Job: carry a finned cooling plate in the belly of a survey drone, and join the two fuselage halves along the keel there. Sizes are from the nose (x), the centreline (y) and the floor (z).

The plate measures 80 x 44 x 2 mm and is centred at x 750, its top face at z 164.5. Its fins point down into the airstream. Four 2.2 mm tapping screws come up through it on a 60 x 37 mm pattern. A motor controller, 54 x 25 x 10.4 mm, is bonded on top with plugs at both ends, and must come out downward with the plate.

The belly skin is 1.2 mm thick, with its outside near z 161. It is open from x 709 to 791 and 23 mm to each side, and its seam lies on y 0. Neighbouring frames end at x 682 and start again at x 812. A deck lies above at z 184.

Plate and controller weigh about 70 g; allow 4 g. Rain may run along the keel. We build 60 aircraft a year.

Two jobs share one piece here: a strip that laps the seam, and a seat for the plate. The strip is 22 mm wide and 1 mm thick, follows the inside of the belly, and fills the gap between the neighbouring frames with 0.6 mm free at each end. Around the opening it widens to a pad that is bonded to the skin.

The seat is a pocket with 0.3 mm round the plate and a 2 mm ledge above it. A window of 74 x 29 mm lets the controller through with 2 mm at each side and 10 mm at each end for its plugs. That leaves 7.5 mm of ledge along the sides, where the screws sit.

Two millimetres of nylon would hold a tapping screw poorly, so 6 mm bosses give each one 6 mm of depth. The load is under 3 N in all.

Without drains, the seat dams the keel. Its rim stands 4 mm above the strip ahead of it and 2 mm above the strip behind, so rain gathers there until it runs over the ledge on to the plate and the controller. The strip therefore has two drain slots on the centreline, each 8 mm long and 6 mm wide: one from x 690 to 698, the other from x 799 to 807. They leave 18 mm of strip across the seam ahead of the opening and 12 mm behind it. Up to 1.2 mm of water stays beside the strip, which lies on 0.2 mm of glue; that is below the rim.

The slots are blind until the belly skin has the same two, 3 mm to each side of its seam. These are asked of the skin's designer.

The curved underside and flat seat come out together in sintered PA12, without a tool.

The model, in CadQuery:

```python
"""Controller frame. The keel under the deck, with the seat of the cooling plate."""

import math
import cadquery as cq

Y = cq.Vector(0, 1, 0)
BOND = 0.2
SEAM = 0.3  # gap round the cooling plate
SMALL_PILOT = 1.75
HULL = [
    (0, 0, 201, 201, 0.50, 0.10, 0),
    (8, 14, 194, 210, 0.50, 0.20, 0),
    (25, 27, 189, 221, 0.49, 0.30, 0),
    (60, 48, 183, 240, 0.48, 0.38, 0),
    (130, 78, 175, 272, 0.45, 0.40, 0.005),
    (220, 100, 168, 305, 0.42, 0.35, 0.012),
    (330, 113, 163, 334, 0.38, 0.26, 0.025),
    (450, 115, 160, 349, 0.35, 0.18, 0.04),
    (570, 107, 160, 337, 0.34, 0.15, 0.05),
    (700, 88, 160, 306, 0.36, 0.12, 0.055),
    (850, 60, 163, 267, 0.39, 0.10, 0.055),
    (1000, 39, 165, 236, 0.43, 0.06, 0.04),
    (1150, 29, 166, 220, 0.47, 0.02, 0.015),
    (1270, 26, 166, 216, 0.50, 0, 0),
    (1400, 23, 168, 214, 0.50, 0, 0),
]
HULL_WALL = 1.2
HULL_FIT = HULL_WALL + BOND
FLANGE = 1.0
COVER_FRAMES = [(658, 682), (812, 828), (962, 998)]
STRIP_HALF = 11
STRIP_Z = 200
STRIP_GAP = 0.6
COOLER_X, COOLER_Z, COOLER, COOLER_SCREWS, COOLER_WINDOW = 750, 164.5, (80, 44, 2), (60, 37), (74, 29)  # in the belly; the pusher's controller lies on it
COOLER_SLOT = (COOLER_X - COOLER[0] / 2 - 1, COOLER_X + COOLER[0] / 2 + 1, COOLER[1] / 2 + 1)
DRAIN_SLOTS = [(690, 698, 3), (799, 807, 3)]  # from x, to x, half width: rain leaves ahead of the seat and behind it, through the same slots in the skin


def block(x, y, z):
    """A box between the given limits."""
    return cq.Workplane("XY").box(x[1] - x[0], y[1] - y[0], z[1] - z[0], centered=False).translate((x[0], y[0], z[0]))


def uprights(z, d):
    """Cylinders along z at the screws of the cooling plate."""
    return cq.Workplane("XY", origin=(COOLER_X, 0, z[0])).rarray(*COOLER_SCREWS, 2, 2).circle(d / 2).extrude(z[1] - z[0])


def smooth(xs, ys):
    """The fair curve (a natural cubic spline) through the points."""
    h = [b - a for a, b in zip(xs, xs[1:])]
    bend, pivot, load = [0.0] * len(xs), [1.0], [0.0]
    for k in range(1, len(h)):
        share = h[k - 1] / pivot[-1] if k > 1 else 0
        pivot.append(2 * (h[k - 1] + h[k]) - share * h[k - 1])
        load.append(6 * ((ys[k + 1] - ys[k]) / h[k] - (ys[k] - ys[k - 1]) / h[k - 1]) - share * load[-1])
    for k in range(len(h) - 1, 0, -1):
        bend[k] = (load[k] - h[k] * bend[k + 1]) / pivot[k]

    def value(x):
        k = min(max(sum(a <= x for a in xs) - 1, 0), len(h) - 1)
        t = (x - xs[k]) / h[k]
        return (1 - t) * ys[k] + t * ys[k + 1] - h[k] ** 2 * t * (1 - t) * ((2 - t) * bend[k] + (1 + t) * bend[k + 1]) / 6

    return value


HULL_CURVES = [smooth([math.sqrt(row[0]) for row in HULL], column) for column in list(zip(*HULL))[1:]]
ARC_STEPS = 24


def hull_skin(x, a):
    """The outside at x, at the angle a from the back (0) over the right side to the belly (pi)."""
    width, belly, back, widest, crown, hollow = [f(math.sqrt(max(x, 0.001))) for f in HULL_CURVES]
    c, mid = math.cos(a), belly + (back - belly) * widest
    y = width * math.sin(a) * (1 + crown * ((1 + c) / 2) ** 4) * (1 - hollow * math.exp(-(((abs(a) - 1.08) / 0.26) ** 2)))
    return cq.Vector(x, y, mid + (back - belly) / 2 * c + ((back + belly) / 2 - mid) * c * c)


def hull_normal(x, a):
    here = hull_skin(x, a)
    return (hull_skin(x + 0.001, a) - here).cross(hull_skin(x, a + 0.001) - hull_skin(x, a - 0.001)).normalized()


def hull_point(x, a, depth):
    """The point at x that lies so deep under the outside."""
    source = x
    for _ in range(3):
        normal = hull_normal(source, a)
        source = x + depth * normal.x
    p = hull_skin(source, a) - normal * depth
    return cq.Vector(x, p.y, p.z)


def hull_arc(x, depth):
    """The right half of a section."""
    points = [hull_point(x, math.pi * k / ARC_STEPS, depth) for k in range(ARC_STEPS + 1)]
    ends = [Y * points[1].y, Y * -points[-2].y]
    points[0].y = points[-1].y = 0
    return cq.Edge.makeSpline(points, tangents=ends, parameters=list(range(len(points))), scale=False)


def hull_stations(x0, x1):
    count = max(4, math.ceil((math.sqrt(x1) - math.sqrt(x0)) / 0.9) + 1)
    return [(math.sqrt(x0) + (math.sqrt(x1) - math.sqrt(x0)) * k / (count - 1)) ** 2 for k in range(count)]


def hull(x0, x1, depth):
    """The solid fuselage between two stations, so deep under its outside."""
    arcs = [hull_arc(x, depth) for x in hull_stations(x0, x1)]
    sections = [cq.Wire.assembleEdges([arc, arc.mirror("XZ")]) for arc in arcs]
    return cq.Workplane(obj=cq.Solid.makeLoft(sections))


BELLY_Z = (150, 188)

# The room between two frames
span = (COVER_FRAMES[0][1] + STRIP_GAP, COVER_FRAMES[1][0] - STRIP_GAP)
(long, wide, _), (x0, x1, half) = COOLER, COOLER_SLOT

# The seat and the screw bosses that stand inside the flange
inside = block((x0 - 1, x1 + 1), (-half - 1, half + 1), (150, COOLER_Z + 2)).union(uprights((150, COOLER_Z + 6), 6))
room = hull(span[0] - 1, span[1] + 1, HULL_FIT + FLANGE).cut(inside)

# A strip under the seam of the belly, and a pad round the seat
kept = block((span[0] - 1, span[1] + 1), (-STRIP_HALF, STRIP_HALF), (0, STRIP_Z)).union(
    block((x0 - 6, x1 + 6), (-half - 6, half + 6), (0, STRIP_Z))
)

# A flange that follows the skin
frame = hull(*span, HULL_FIT).intersect(kept).cut(room)

# The recess of the cooling plate, its window and its screws
frame = frame.cut(
    block(
        (COOLER_X - long / 2 - SEAM, COOLER_X + long / 2 + SEAM),
        (-wide / 2 - SEAM, wide / 2 + SEAM),
        (150, COOLER_Z),
    )
)
window = block(
    (COOLER_X - COOLER_WINDOW[0] / 2, COOLER_X + COOLER_WINDOW[0] / 2),
    (-COOLER_WINDOW[1] / 2, COOLER_WINDOW[1] / 2),
    BELLY_Z,
)
frame = frame.cut(window.edges("|Z").fillet(2))
frame = frame.cut(uprights(BELLY_Z, SMALL_PILOT))

for fore, aft, side in DRAIN_SLOTS:
    frame = frame.cut(block((fore, aft), (-side, side), BELLY_Z).edges("|Z").fillet(2.2))

result = frame
```
